The removable half of a ball socket comes off whenever the ball's play is reset. Put the origin at the centre of the 40 mm ball, z up, x toward your part. The fixed half ends in a plane through the origin whose normal rises 25° from x. A 0.5 mm shim lies on it, then your part.

Positions as (y, distance up the plane): M5 screws (37, 4), (−36, −14), (−30, 4), threaded into the fixed half; 4 mm dowels (−36, 18), (29, 18), standing 5.5 mm proud of the shim. The half seat, 45 mm round with a 6 mm radius nose 22 mm out, opposite the neck, ends 8 mm from the plane. The neck, 14 mm thick at the ball and 11 mm below, points down, 16° toward +y, and swings 38° each way.

A plate at z = 32 reaches out to x = 29; don't touch it. Three M6 screws from above hold the fixed half to it, and two 5 mm dowels place it. Your half takes 600 N along the plane. Three a year.

Nothing but the fixed half may hold this part, and it has to come off under the plate. A gap of 0.3 mm would keep it from touching, but not let it out: the dowels lead it out at 25°, and over their 5.5 mm it rises 5.5 x sin 25° = 2.3 mm. Its top therefore stops at z = 29.2, 2.8 mm under the plate, which leaves 0.5 mm. Once off the dowels, it is drawn out level, and the fixed half stays screwed to the plate. The shim has 6 mm of dowel to leave, and rises 6 x sin 25° = 2.5 mm. Its designer is asked to end it 31 mm up the plane, so that its top edge gets no higher than z = 30.8. The cap's share of the pull crosses the split through two dowels: 600 / (2 x 12.6) = 24 MPa of shear, even without the screws' friction.

The dowel holes are 4.03 mm, a slip fit, because the cap is drawn off at each reset. Phosphor bronze stands that sliding on steel pins. The holes are blind, 6.7 mm deep in a 9.5 mm wall.

All three screws lie at or below 4 mm up the plane, so nothing clamps the upper edge. A flange 5.2 mm thick, reaching out to x = 29, turns the wall into an angle section and stiffens it there. Over the tip of the half seat's nose only 1.2 mm is left at the pocket's floor; the nose is there to keep the seat from turning. A 38 mm window lets the ball bulge through, and a V of 38° each side clears the neck. It is milled, with a 5.5 mm radius under the flange.

The model, in CadQuery:

```python
"""Left cap: the socket's removable half. The jaw is its fixed half, and a liner is half of the ball's seat."""

import math
import cadquery as cq

BALL_RADIUS, BALL_SPREAD = 100, 40  # the machine's ball joints: radius of their circle, and half the angle within a pair
M5 = (5, 0.8)
CLEAR = {M5: 5.5}
EDGE = 0.5  # lead-in and edge break
PIN_SLIP = 0.03  # a slip-fit hole is this much over its pin
DOWEL_D = 4
BALL_D = 40
WALL_TILT, WALL_T = 25, 10  # jaw and cap meet in a plane that holds the neck's axis
OUTER_LOBE, INNER_LOBE, LOBE_R = (37, 4), (-36, -14), 11  # along that plane, and up it
THROAT_ANGLE, THROAT_APEX, THROAT_SKEW = 38, 12, 16  # the neck's opening, for any mix of strokes: tilt each way, apex, lean in the plane
LINER_D = 45
LINER_T = 8
LINER_TIP = (22, 6)
SHIM_T = 0.5
BALL_WINDOW = 38  # jaw and cap stay clear of the ball
CAP_DOWELS = ((-36, 18), (29, 18))
CAP_DOWEL_HOLE = (DOWEL_D + PIN_SLIP, 6.7)
CAP_CLEAR = 2.8  # the cap is fixed to its jaw alone; under the socket plate it has room for the 2.3 that it rises as it leaves its dowels
SOCKET_TOP, SOCKET_SHELF, CAP_FLANGE = 42, 32, 8  # the first two over the ball's centre, the flange's underside down from the second
CAP_TIP = 29
SEAM = 0.6
CAP_TRIM = 20
SOCKET_FILLET = 5.5  # inside corners
CORNER_CUT = ((9, OUTER_LOBE[0]), (CAP_TIP, 26))  # takes the flange's corner off along the plate's outline
SHORT_SCREW = (-30, 4)


def polar(radius, angle, center=(0, 0)):
    return center[0] + radius * math.cos(math.radians(angle)), center[1] + radius * math.sin(math.radians(angle))


JAW_BACK = BALL_RADIUS * math.sin(math.radians(60 - BALL_SPREAD)) - SEAM / 2
WALL = cq.Plane(origin=(0, 0, 0), xDir=(0, 1, 0), normal=(math.cos(math.radians(WALL_TILT)), 0, math.sin(math.radians(WALL_TILT))))  # where jaw and cap meet
CLAMP_SCREWS = [OUTER_LOBE, INNER_LOBE, SHORT_SCREW]
WALL_ENDS = (INNER_LOBE[0] - LOBE_R, OUTER_LOBE[0] + LOBE_R)
WALL_DROP = LOBE_R - INNER_LOBE[1]


def drill_point(d):
    return d / 2 / math.tan(math.radians(59))


def drilled(d, depth, lead_in):
    """A blind hole that goes up from z = 0 and ends in the drill's point."""
    return (
        cq.Workplane("XZ")
        .polyline([(0, 0), (d / 2 + lead_in, 0), (d / 2, lead_in), (d / 2, depth), (0, depth + drill_point(d))])
        .close()
        .revolve(360, (0, 0, 0), (0, 1, 0))
    )


CAP_TOP = SOCKET_SHELF - CAP_CLEAR
THROAT_FLARE = BALL_D * math.tan(math.radians(THROAT_ANGLE))
THROAT = ((0, THROAT_APEX), (-THROAT_FLARE, THROAT_APEX - BALL_D), (THROAT_FLARE, THROAT_APEX - BALL_D))


def on_wall(out, up):
    """(x, z) of a point so far out from the socket's split and so far up it."""
    p = WALL.toWorldCoords((0, up, out))
    return p.x, p.z


def wall_at(out, z):
    """(x, z) where a plane so far out from the split reaches the height z."""
    tilt = math.radians(WALL_TILT)
    return out / math.cos(tilt) - z * math.tan(tilt), z


LINER_PLANE = WALL.rotated((0, 0, THROAT_SKEW))


def cap_blank():
    """The cap's section, drawn out over the length of the wall."""
    armpit = wall_at(WALL_T, SOCKET_SHELF - CAP_FLANGE)
    return (
        cq.Workplane("XZ", origin=(0, WALL_ENDS[0], 0))
        .polyline([
            wall_at(SHIM_T, CAP_TOP),
            on_wall(SHIM_T, -WALL_DROP - 1),
            on_wall(WALL_T, -WALL_DROP - 1),
            armpit,
            (CAP_TIP, armpit[1]),
            (CAP_TIP, CAP_TOP),
        ])
        .close()
        .extrude(-(WALL_ENDS[1] - WALL_ENDS[0]))
        .edges("|Y")
        .edges(cq.selectors.NearestToPointSelector((armpit[0], sum(WALL_ENDS) / 2, armpit[1])))
        .fillet(SOCKET_FILLET)
    )


def wall_body(top=2 * SOCKET_SHELF):
    """A socket's wall seen square: two lobes, and the throat for the ball's neck between them."""
    lean = math.degrees(math.atan2(OUTER_LOBE[1] - INNER_LOBE[1], OUTER_LOBE[0] - INNER_LOBE[0]))
    corner = (OUTER_LOBE[0], OUTER_LOBE[1] + LOBE_R)
    lobes = (
        cq.Workplane(WALL)
        .workplane(offset=-BALL_D)
        .moveTo(WALL_ENDS[0], top)
        .lineTo(WALL_ENDS[0], INNER_LOBE[1])
        .threePointArc(polar(LOBE_R, 225, INNER_LOBE), polar(LOBE_R, lean - 90, INNER_LOBE))
        .lineTo(*polar(LOBE_R, lean - 90, OUTER_LOBE))
        .threePointArc(polar(LOBE_R, 0, OUTER_LOBE), corner)
        .lineTo(OUTER_LOBE[0], top)
        .close()
        .extrude(2 * BALL_D)
        .edges(cq.selectors.NearestToPointSelector(WALL.toWorldCoords((*corner, 0)).toTuple()))
        .fillet(SOCKET_FILLET)
    )
    throat = cq.Workplane(LINER_PLANE).polyline(THROAT).close().extrude(BALL_D + 1, both=True)
    return lobes.cut(throat)


def liner_pocket():
    """A liner's pocket: a round, drawn out to a point opposite the throat so that it can't turn."""
    tip, tip_r, radius = (0, LINER_TIP[0]), LINER_TIP[1], LINER_D / 2
    slope = math.degrees(math.acos((radius - tip_r) / tip[1]))
    return (
        cq.Workplane(LINER_PLANE)
        .workplane(offset=-LINER_T)
        .moveTo(*polar(radius, 90 - slope))
        .lineTo(*polar(tip_r, 90 - slope, tip))
        .threePointArc((0, tip[1] + tip_r), polar(tip_r, 90 + slope, tip))
        .lineTo(*polar(radius, 90 + slope))
        .threePointArc((0, -radius), polar(radius, 90 - slope))
        .close()
        .extrude(2 * LINER_T)
    )


# the wall is cut to its outline, and the top to the plate's
wall_waste = cq.Workplane(WALL).box(4 * BALL_D, 2 * SOCKET_TOP, 2 * (WALL_T + 2)).cut(wall_body())
plate_waste = (
    cq.Workplane("XY", origin=(0, 0, CAP_TRIM))
    .polyline([
        *CORNER_CUT[::-1],
        (-JAW_BACK, OUTER_LOBE[0]),
        (-JAW_BACK, WALL_ENDS[1]),
        (CAP_TIP, WALL_ENDS[1]),
    ])
    .close()
    .extrude(SOCKET_TOP)
)
ball_window = cq.Workplane(WALL).circle(BALL_WINDOW / 2).extrude(WALL_T + 2, both=True)

clamp_holes = cq.Workplane(WALL).pushPoints(CLAMP_SCREWS).circle(CLEAR[M5] / 2).extrude(WALL_T)
dowel_hole = drilled(*CAP_DOWEL_HOLE, EDGE).val()
dowel_holes = (
    cq.Workplane(WALL)
    .workplane(offset=SHIM_T)
    .pushPoints(CAP_DOWELS)
    .eachpoint(lambda loc: dowel_hole.moved(loc), True)
)

result = (
    cap_blank()
    .cut(wall_waste)
    .cut(plate_waste)
    .cut(liner_pocket())
    .cut(ball_window)
    .cut(clamp_holes)
    .cut(dowel_holes)
)
```
